This is the fixed body of a small water-filled thruster motor. It bolts to a strut, holds the stator and carries the shaft. Heights are from the strut's face.

- Strut: M3 screws 8 mm from the axis at 0° and 180°, 9.5 mm at 90° and 270°, entering 4 mm at most. A 9 mm hole on the axis clears the shaft's tail and clip, which stand out up to 2 mm below 0.
- Bearings: 4 x 9 x 4, rear face at 0; 4 x 8 x 3, front face at 31.5. Thrust 33 N either way.
- Stator: bore 10.1 mm with a flat 4.75 mm from centre at 90°, rear face at 12.25; torque 0.32 N m. Its resin, 11.7 mm inside and 22.3 mm outside, reaches down to 5.5, where a 0.8 mm chamfer opens its bore.
- Rubber lead boot at 225°: 11.4 mm wide, from 4.5 to 9.5, gripping a wall between radii 12.25 and 14.
- The propeller hub turns above 10.5.
- The rotor clears the stator by 0.35 mm.
- Salt water and sand must drain, also from between the bearings.
- 15 g at most; 6,000 a year.

The 0.35 mm rotor gap asks for bearings and stator on one true axis, so tube, shoulder and flange are one turned piece. The front seat is bored in the same chucking as the tube, and the rear seat with that tube in a collet. Aluminium 6061-T6 gives about 10 g; steel would give 30. It is anodised against salt water.

The tube is 10 mm outside, leaving 0.05 mm for glue. A 0.3 mm flat clocks the stator and takes its torque, and still leaves 0.7 mm of wall over the front bearing. Each bearing stops on an inner shoulder, so each takes thrust in one direction.

The plate is 4.5 mm thick, threaded through. Three 5 mm windows sit between the screws, and the fourth gap is the 11 mm lead exit, which squeezes the boot. Three 1.5 mm holes just above the plate drain the tube between the bearings.

CAD program (build123d, mm):

```python
"""Base. Its mounting face is z = 0. The tube carries both bearings inside and the stator outside."""

from build123d import *

hub_end_wall = 2.5
motor_d = 28
motor_length = 38
lead_in = 0.3
magnet_length = 18
cap_plate = 4.5
spigot_length = 3.5
boss_height = 1
front_bearing = (8, 3, 5.2, 6.8)
rear_bearing = (9, 4, 5.6, 7.4)
bearing_press = 0.01
collar_length = 1
stack_length = 17.5
base_plate = 4.5
base_edge = 1
rim_bore, rim_height = 24.5, 5.5
tube_d, tube_bore, tube_flat_depth = 10, 6.8, 0.3
shoulder_d = 11.6
relief_width, relief_depth = 0.6, 0.15
window_angles, window_width, window_r, window_depth = (45, 135, 315), 5, 9.5, 6.5
drain_d, drain_height = 1.5, 5.4  # behind each window: the tube floods, drains and is rinsed past its bearings, not through them
exit_angle, exit_width = 225, 11
mount_d = 3
mount_holes = [(8, 0), (-8, 0), (0, 9.5), (0, -9.5)]
cap_at = hub_end_wall
ring_at = cap_at + cap_plate
magnet_at = ring_at + spigot_length
stack_at = magnet_at + (magnet_length - stack_length) / 2
stack_end_at = stack_at + stack_length
collar_at = ring_at + boss_height
tube_at = collar_at + collar_length
mount_at = cap_at + motor_length
base_length = mount_at - tube_at
shoulder_height = mount_at - stack_end_at
UP = (Align.CENTER, Align.CENTER, Align.MIN)
DOWN = (Align.CENTER, Align.CENTER, Align.MAX)


def polar(r, angle, z=0):
    return Vector(r, 0, z).rotate(Axis.Z, angle)


def section(*points):
    """Half section (radius, z) of a round piece, for revolving."""
    with BuildSketch(Plane.XZ) as sketch:
        with BuildLine():
            Polyline(*points, close=True)
        make_face()
    return sketch.sketch


r, rim_top = motor_d / 2, base_plate + rim_height
front_seat, rear_seat = (front_bearing[0] - bearing_press) / 2, (rear_bearing[0] - bearing_press) / 2
front_floor, relief_r = base_length - front_bearing[1], tube_d / 2 - relief_depth
with BuildPart() as part:
    revolve(section((rear_seat + lead_in, 0), (r - base_edge, 0), (r, base_edge), (r, rim_top - lead_in), (r - lead_in, rim_top), (rim_bore / 2, rim_top),
                    (rim_bore / 2, base_plate), (shoulder_d / 2, base_plate), (shoulder_d / 2, shoulder_height), (relief_r, shoulder_height),
                    (relief_r, shoulder_height + relief_width), (tube_d / 2, shoulder_height + relief_width),
                    (tube_d / 2, base_length - lead_in), (tube_d / 2 - lead_in, base_length), (front_seat + lead_in, base_length),
                    (front_seat, base_length - lead_in), (front_seat, front_floor), (tube_bore / 2, front_floor), (tube_bore / 2, rear_bearing[1]),
                    (rear_seat, rear_bearing[1]), (rear_seat, lead_in)), Axis.Z)
    # the flat that clocks the stator and takes its torque
    with Locations((0, tube_d / 2, shoulder_height)):
        Box(tube_d, 2 * tube_flat_depth, base_length, align=UP, mode=Mode.SUBTRACT)
    # windows that flood and drain the motor
    with BuildSketch():
        for angle in window_angles:
            with Locations(polar(r, angle)):
                SlotCenterToCenter(2 * (r - window_r), window_width, rotation=angle)
    extrude(amount=window_depth, mode=Mode.SUBTRACT)
    with Locations(*[Plane(polar(shoulder_d / 2, angle, drain_height), z_dir=polar(1, angle)) for angle in window_angles]):
        Cylinder(drain_d / 2, shoulder_d / 2, align=DOWN, mode=Mode.SUBTRACT)
    # lead exit
    with Locations(Location(polar(r, exit_angle, base_plate), (0, 0, exit_angle))):
        Box(exit_width, exit_width, rim_height, align=UP, mode=Mode.SUBTRACT)
    with Locations(*mount_holes):
        Cylinder(mount_d / 2, base_plate, align=UP, mode=Mode.SUBTRACT)

result = part.part
```
